Requirements for a mount that holds a small servo motor, shaft down, and lets it slide to tighten its belt. A robot's wrist has two such motors.

Datum: motor axis at mid-travel, x along the belt.
- Motor: 40 mm square flange, 5 mm thick; pilot 30 mm in diameter and 2.5 mm high; four holes for M4 on a 46 mm circle, at 45°; 0.64 kg.
- Below are four M4 threads at x ±15, y ±29 mm, in the arm or on spacers.
- Belt travel: 4 mm in all.
- One motor, with its mount attached, is lowered through a window of 52 x 72 mm with 5.5 mm corners.
- Belt pull at peak torque: 91 N about 12 mm below the motor's flange, or 59 N about 22 mm below it.
- Indoor air, no liquids.
- 600 pieces a year.

The window sets the outline. At 46 x 70 mm with 4 mm corners, the plate passes with 3 mm to spare at each end and 1 mm at each side.

I cut it by laser from 5 mm S235. The motor's M4 screws thread straight into the plate, and 5 mm gives them seven turns in steel, so no nuts are needed underneath where the belt runs. The laser cuts the outline and slots; the 30 mm pilot hole is bored afterwards, because it locates the motor against the belt's 91 N.

Four slots, 4.5 mm wide with 4 mm between their end centres, let the plate slide along the belt. They lie at y ±29 mm. A 9 mm washer there reaches in to 24.5 mm and clears the motor's 20 mm half-width, so the screws can be reached with the motor in place. Zinc plating is enough indoors.

The model, in CadQuery:

```python
"""Wrist motor plate."""

import cadquery as cq

CLEAR = {3: 3.4, 4: 4.5, 5: 5.5}
LEAD_IN = 0.5
TRAVEL = 4  # of a tensioning slot
MOTOR_PLATE_T, MOTOR_PLATE_R = 5, 4

length, width = 46, 70
pilot, screw, pcd = 30, 4, 46

result = (
    cq.Workplane("XY")
    .box(length, width, MOTOR_PLATE_T, centered=(True, True, False))
    .edges("|Z")
    .fillet(MOTOR_PLATE_R)
    # tensioning slots
    .faces(">Z")
    .workplane(origin=(0, 0, MOTOR_PLATE_T))
    .rarray(30, 58, 2, 2)
    .slot2D(TRAVEL + CLEAR[4], CLEAR[4])
    .cutThruAll()
    # A bored seat with its lead-in.
    .faces(">Z")
    .workplane(origin=(0, 0, MOTOR_PLATE_T))
    .cskHole(pilot, pilot + 2 * LEAD_IN, 90)
    # motor screws
    .faces(">Z")
    .workplane(origin=(0, 0, MOTOR_PLATE_T))
    .polarArray(pcd / 2, 45, 360, 4)
    .hole(screw)
)
```
